Needed: 60,000 a year of an axle that carries one pair of wheels on a tracked toy weighing 0.7 kg with its load. Distances are from the chassis's middle plane and are the same on both sides.

1. The chassis sides are 0.5 mm sheet, with outer faces at 30.8 mm and holes of 2.7 mm.
2. Each wheel's hub runs from 31 to 40 mm and has a 2.7 mm bore. The wheels turn freely and must not come off.
3. The wheel's outer face is dished, so there is room round the hub's end out to 42 mm. Nothing may stand out past that.
4. Each wheel carries up to 3 N, at 36.5 mm.
5. The wheels are put on during assembly, from both sides.

A 2.5 mm shank leaves 0.1 mm all round in the 2.7 mm bores. The wheel load bends it at the chassis side with 3 × 5.7 = 17 N mm, which is 11 MPa, so soft wire will do.

The axle is cold headed from C10C steel and nickel plated. One end has a 4 mm head, 1 mm high. The other has a hollow tail that is rolled over once the second wheel is on, to a rim of 3.75 mm. A solid tail would need a heavier blow, which could bow a shank this long and thin. The length between head and rim is 80 mm, exactly from hub end to hub end, so the wheels keep the 0.2 mm of play that they have beside the chassis. Both ends stay inside the dish, at 41 and 40.5 mm.

The model, in CadQuery:

```python
"""End axle."""

import cadquery as cq

PIN_HEAD_H = 1
AXLE_D = 2.5
WHEEL_Y = 31
END_HUB_L = 9


def head(z, d, height):
    return (
        cq.Workplane("XY", origin=(0, 0, z))
        .circle(d / 2)
        .extrude(height)
        .faces(">Z")
        .edges()
        .fillet(0.45 * height)
    )


def hollow_end(pin, z, d):
    """A semi-tubular tail under z. It rolls over under a light blow, so that the shank neither swells nor bows."""
    end = z - 0.2 * d
    tail = (
        cq.Workplane("XY", origin=(0, 0, end))
        .circle(0.75 * d)
        .extrude(z - end)
        .faces("<Z")
        .edges()
        .fillet(0.18 * d)
    )
    bore = (
        cq.Workplane("XZ")
        .polyline([(0, z + 0.3 * d), (0.35 * d, z + 0.2 * d), (0.35 * d, end), (0, end)])
        .close()
        .revolve(360, (0, 0), (0, 1))
    )
    return pin.union(tail).cut(bore)


grip = 2 * (WHEEL_Y + END_HUB_L)
d = AXLE_D
head_d = 4
head_h = PIN_HEAD_H

pin = cq.Workplane("XY", origin=(0, 0, -grip / 2)).circle(d / 2).extrude(grip)
pin = pin.union(head(grip / 2, head_d, head_h))
pin = hollow_end(pin, -grip / 2, d)

result = pin
```
